- Takes the pull of a screw that holds a robot's plastic body shell, so that the shell stays free to slide as it warms.
- Datum: the upper face of an aluminium deck plate with an M5 thread.
- The shell lies on that face. It is 2.8 mm thick, has a 10.5 mm hole, and moves up to 1.1 mm each way.
- On the shell lies a soft rubber washer, 2 mm thick, with an 8 mm bore. It seals when squeezed by about a fifth.
- Above it, a steel washer with a 5.3 mm bore and the screw's head press down with about 3 kN.
- Outdoors, in rain.
- Number needed: 400 a year.

Length is the size that matters. The shell takes 2.8 mm, and the rubber squeezed by 20% takes 1.6 mm, so the sleeve is 4.4 mm long. The screw can then be fully tight while the shell is held only by rubber.

An outside of 8 mm fits the rubber's bore and leaves 1.25 mm all round in the shell's hole, more than the 1.1 mm it moves. The 5.6 mm bore passes the M5 screw.

That leaves 25.6 mm² of metal. Under 3 kN it sees 117 N/mm², which stainless 304 and the aluminium below both bear. Stainless also needs no coating on a piece that sits in rainwater.

It is a plain tube, sawn to length and tumbled to remove burrs that would cut the rubber.

CAD program (CadQuery, mm):

```python
"""Shell sleeve. Takes the screw's pull, so that the shell can move under its rubber pad."""

import cadquery as cq

SHELL_SLEEVE = (8, 5.6, 4.4)


def tube(d, bore, length):
    return cq.Workplane("XY").circle(d / 2).circle(bore / 2).extrude(length)


result = tube(*SHELL_SLEEVE)
```
